- What it does: holds a small magnetic encoder behind the brake of a servo motor, centred on the shaft.
- Datum: the shaft's axis, on the brake's rear face.
- Brake: 76 mm diameter, with three M4 through-screws on a 66 mm circle that also clamp this part.
- Encoder: 38 mm case, two M3 screws 46 mm apart, flange 3 mm thick, screws 6 mm long. They must not reach the brake.
- The shaft's end carries a 12 mm magnet hub that turns inside this part at up to 4,100 rpm.
- Load: the encoder's 18 g and the clamping of the brake screws.
- Room: 80 mm diameter.
- Indoors, 0 to 40 °C. Three motors per robot make 2,400 a year.

A flat disc does the whole job, so I laser-cut it from 3 mm S235, tap it and zinc-plate it. At 76 mm it matches the brake and stays within the motor's diameter.

The thickness comes from the encoder screws. Six millimetres less the 3 mm flange leaves 3 mm of thread, which is six turns of M3 in steel. Screws of that length end flush with the far face, which leaves nothing to spare: with a screw 0.24 mm too long and a sheet 0.2 mm too thin, both within their usual tolerances, the tip stands out 0.4 mm and can touch the brake. So I ask the designer who fits the encoder for M3 screws 5 mm long instead. They keep 2 mm of thread, four turns, which is plenty for 18 g, and end 1 mm short of the brake, or 0.56 mm with the same two errors.

The centre hole is 16 mm and leaves 2 mm all round the turning magnet hub. Three 4.5 mm holes on the 66 mm circle take the brake's own screws, so the carrier needs no fixings of its own. They don't centre it, though: it can shift 0.25 mm each way on the M4 screws. So the magnet hub goes on the shaft first, and a loose sleeve centres the carrier on it while they are tightened. The sleeve is 12 mm inside and tapers from 16.5 to 15.5 mm outside, which takes up the play in the laser-cut centre hole. It comes out before the encoder goes on. The two M3 holes lie on a line through the centre, and the nearest brake screw is 17 mm away from them.

CAD program (CadQuery, mm):

```python
"""Encoder carrier."""

import cadquery as cq

BRAKE_D = 76
BRAKE_PCD = 66
CARRIER_T = 3
ENCODER_SCREWS = 46
CLEAR = {3: 3.4, 4: 4.5, 5: 5.5, 6: 6.6, 8: 9}

result = (
    cq.Workplane("XY")
    .circle(BRAKE_D / 2)
    .circle(8)  # a tapered sleeve in it centres the plate on the magnet hub
    .extrude(CARRIER_T)
    .faces(">Z")
    .workplane(origin=(0, 0, CARRIER_T))
    .polarArray(BRAKE_PCD / 2, 90, 360, 3)
    .hole(CLEAR[4])
    .faces(">Z")
    .workplane(origin=(0, 0, CARRIER_T))
    .polarArray(ENCODER_SCREWS / 2, 0, 360, 2)
    .hole(3)  # M3, for screws 5 mm long
)
```
